- Carries one wheel of a rolling jack out from the middle bar of its leg.
- Datum: where the two members' axes meet; x runs outward along this arm, z up.
- The bar's end is a square steel tube, 45 mm outside with 5 mm corner radii. The arm leaves it at 37 degrees, and the joint plane halves that angle, reaching back towards the bar on the +y side.
- At the outer end a 10 mm steel plate, sloping down and outward at 45 degrees, must close the arm. Its inner face crosses the arm's axis at x = 277.
- The wheel's stem is on that plate at x = 342. The wheel swivels about it and touches the floor 26 mm off its axis. Upward load: 4.6 kN at worst.
- Wet floors, knocks, paint. 3,000 a year.

Bending is greatest at the joint with the bar, when the wheel has swung outward: 4.6 kN x (342 + 26) mm = 1.69 kN m. A 45 x 45 x 4 mm tube has a section modulus of 7,820 mm³, so it sees 216 MPa. S355 leaves room above that for the peaks at the weld, which the load test has to prove.

The outline equals the bar's, so the two mitred ends meet edge to edge and can be welded all round. The mitre is 18.5 degrees from square, half of 37.

The outer end is bevelled at 45 degrees to lie flat on the sloping plate. The top is therefore 45 mm shorter than the underside, which reaches furthest towards the wheel. The plate closes the tube, so water stays out.

Both cuts are plain saw cuts in stock tube, with no holes or machining. The arm is painted after welding.

CAD program (FreeCAD, mm):

```python
"""Right leg arm."""

from math import radians, tan

import FreeCAD as App
import Part
from FreeCAD import Vector

LEG, LEG_WALL, LEG_R = 45, 4, 5
ARM_L = 277
ARM_SPLAY = 37
ARM_BEVEL = 45
hand = -1


def square_bar(width, radius):
    """Square bar along X, with its long edges rounded."""
    bar = Part.makeBox(ARM_L + 2 * LEG, width, width, Vector(-LEG, -width / 2, -width / 2))
    long_edges = [e for e in bar.Edges if e.BoundBox.XLength > 1]
    return bar.makeFillet(radius, long_edges)


# square tube along X
bore = square_bar(LEG - 2 * LEG_WALL, LEG_R - LEG_WALL)
tube = square_bar(LEG, LEG_R).cut(bore)

# plan outline, with the splayed end at the origin
splay = hand * LEG * tan(radians(ARM_SPLAY / 2))
plan = Part.Face(Part.makePolygon([
    Vector(splay, LEG, -LEG),
    Vector(-splay, -LEG, -LEG),
    Vector(ARM_L + 2 * LEG, -LEG, -LEG),
    Vector(ARM_L + 2 * LEG, LEG, -LEG),
    Vector(splay, LEG, -LEG),
])).extrude(Vector(0, 0, 2 * LEG))

# side outline, with the bevelled far end
bevel = LEG * tan(radians(ARM_BEVEL))
side = Part.Face(Part.makePolygon([
    Vector(-LEG, -LEG, -LEG),
    Vector(ARM_L + bevel, -LEG, -LEG),
    Vector(ARM_L - bevel, -LEG, LEG),
    Vector(-LEG, -LEG, LEG),
    Vector(-LEG, -LEG, -LEG),
])).extrude(Vector(0, 2 * LEG, 0))

result = tube.common(plan).common(side)
Part.show(result)
```
